- Four of these hold a battery tray on the two round rails under a camera aircraft; 6,000 a year.
- Rail: 12 mm outside, thin-walled laminate tube. Its axis is the datum.
- Tray: 2 mm sheet, its underside 9 mm above the rail's axis, with a 2.7 mm hole 9.5 mm to each side of that axis.
- The tray must slide along the rails for balance and then stay put, without drilling or marking them.
- Load: the tray with its battery weighs about 1.7 kg and sits nearer one pair. In a landing at twice the weight, a clamp of that pair carries 15 N.
- All work is done from above the tray.

A rail that may not be drilled has to be gripped all round. I use a block 25 × 18 mm, bored 12.05 mm and slit on one side, and cut it from 8 mm aluminium plate by laser. Only the bore is reamed, and the holes are drilled and tapped in a jig.

The tray's own screws do the clamping. On the slit side an M2.5 screw passes through tray and upper jaw into a thread in the lower jaw, so it closes the bore and holds the tray at once. On the other side a second M2.5 screw enters an 8 mm deep thread. Loosening the first screw frees the clamp to slide.

The walls above and below the bore are 3 mm, and about 2 mm remains between bore and screws. At 15 N the sizes follow from the screws and the jaws, not from stress.

CAD program (CadQuery, mm):

```python
"""Tray clamp."""

import cadquery as cq

M25 = 2.5
CLEAR = {M25: 2.7}
POST_TAP = 8
RAIL_D = 12
RAIL_BORE = RAIL_D + 0.05
SLIT = 1.5
CLAMP_W, CLAMP_H, CLAMP_T, CLAMP_SCREW = 25, 18, 8, 9.5


def make_tray_clamp():
    """A slit rail clamp, drawn with y up from the rail's axis."""
    bore = cq.Workplane("XY").circle(RAIL_BORE / 2).extrude(CLAMP_T / 2, both=True)
    slit = cq.Workplane("XY").box(CLAMP_W, SLIT, CLAMP_T, centered=(False, True, True))
    clamp = (
        cq.Workplane("XY")
        .box(CLAMP_W, CLAMP_H, CLAMP_T)
        .edges("|Z")
        .fillet(1)
        .cut(bore)
        .cut(slit)
    )
    return (
        clamp
        .copyWorkplane(cq.Workplane("XZ"))
        .pushPoints([(CLAMP_SCREW, 0)])
        .hole(CLEAR[M25], CLAMP_H)
        .copyWorkplane(cq.Workplane("ZX"))
        .pushPoints([(0, CLAMP_SCREW)])
        .hole(M25, CLAMP_H)
        .copyWorkplane(cq.Workplane("ZX", origin=(0, CLAMP_H / 2, 0)))
        .pushPoints([(0, -CLAMP_SCREW)])
        .hole(M25, POST_TAP)
    )


result = make_tray_clamp()
```
